Inside an external-rotor induction motor, this part carries the three-phase, four-pole winding and leads its field. It is pressed over a knurled aluminium tube of 42.03 mm and stops on a ledge, the datum. The rotor core around it has a bore of 102.6 mm and runs from 0 to 40 mm above the ledge. There are 24 bundles of 175 enamelled 0.45 mm wires, each wrapped in 0.25 mm insulation and closed outward by a 0.35 mm wedge. The field in the air gap peaks at about 0.65 T, and torque reaches 6 N m at start. The winding runs at up to 130 °C. Yearly need: 20,000.

An alternating field calls for thin sheets, so the core is a stamped, interlocked stack of 0.5 mm M400-50A, 40 mm long to match the rotor. At 102 mm across it leaves a 0.3 mm air gap.

The 24 slots widen outward so that the teeth between them stay 5.9 mm wide all along. Each tooth gathers the field of 13.4 mm of gap, so it carries 0.65 × 13.4 / 5.9, about 1.5 T. The bare copper, 28 mm², fills 37% of a 75 mm² slot, which leaves room for enamel and insulation. Tooth tips 2 mm thick hold the wedges, and a 2.5 mm mouth lets the wires in.

The bore is 42 mm, 0.03 mm tight on the tube. Three notches, 4 mm wide and 0.6 mm deep, let the knurl key in against the torque. They lie under teeth, where the iron is deepest.

CAD program (CadQuery, mm):

```python
"""Stator core. The ledge that it stops on lies at z = CORE_Z, not at z = 0; +z points up from the ledge."""

from math import cos, radians, sin
import cadquery as cq

CORE_Z = 56
CORE_L = 40
STATOR_R = 51
STATOR_BORE = 42
NOTCHES, NOTCH_W, NOTCH_DEPTH = 3, 4, 0.6  # the tube's knurl keys into them
SLOTS, SLOT_ROOT, SLOT_R, SLOT_TOP, SLOT_MOUTH = 24, 35, 1.6, 49, 2.5


def polar(r, angle):
    return r * cos(radians(angle)), r * sin(radians(angle))


def slot_shape(inset, top):
    """A stator slot between parallel teeth, less inset, from its round root out to x = top."""
    half, r = 180 / SLOTS, SLOT_R - inset
    x, y = polar(r, 90 + half)
    wide = y + (top - SLOT_ROOT - x) * sin(radians(half)) / cos(radians(half))
    return (
        cq.Workplane("XY", origin=(0, 0, CORE_Z))
        .moveTo(SLOT_ROOT + x, y)
        .lineTo(top, wide)
        .lineTo(top, -wide)
        .lineTo(SLOT_ROOT + x, -y)
        .threePointArc((SLOT_ROOT - r, 0), (SLOT_ROOT + x, y))
        .close()
        .extrude(CORE_L)
    )


stock = 0

slot = slot_shape(0, SLOT_TOP)
core = (
    cq.Workplane("XY", origin=(0, 0, CORE_Z))
    .circle(STATOR_R + stock)
    .circle(STATOR_BORE / 2 - stock)
    .extrude(CORE_L)
)
for i in range(SLOTS):
    core = core.cut(slot.rotate((0, 0, 0), (0, 0, 1), i * 360 / SLOTS))
core = (
    core.polarArray(STATOR_R, 0, 360, SLOTS)
    .rect(6, SLOT_MOUTH)
    .cutBlind(CORE_L)
    .polarArray(STATOR_BORE / 2, 180 / SLOTS, 360, NOTCHES)
    .rect(2 * NOTCH_DEPTH, NOTCH_W)
    .cutBlind(CORE_L)
)

result = core
```
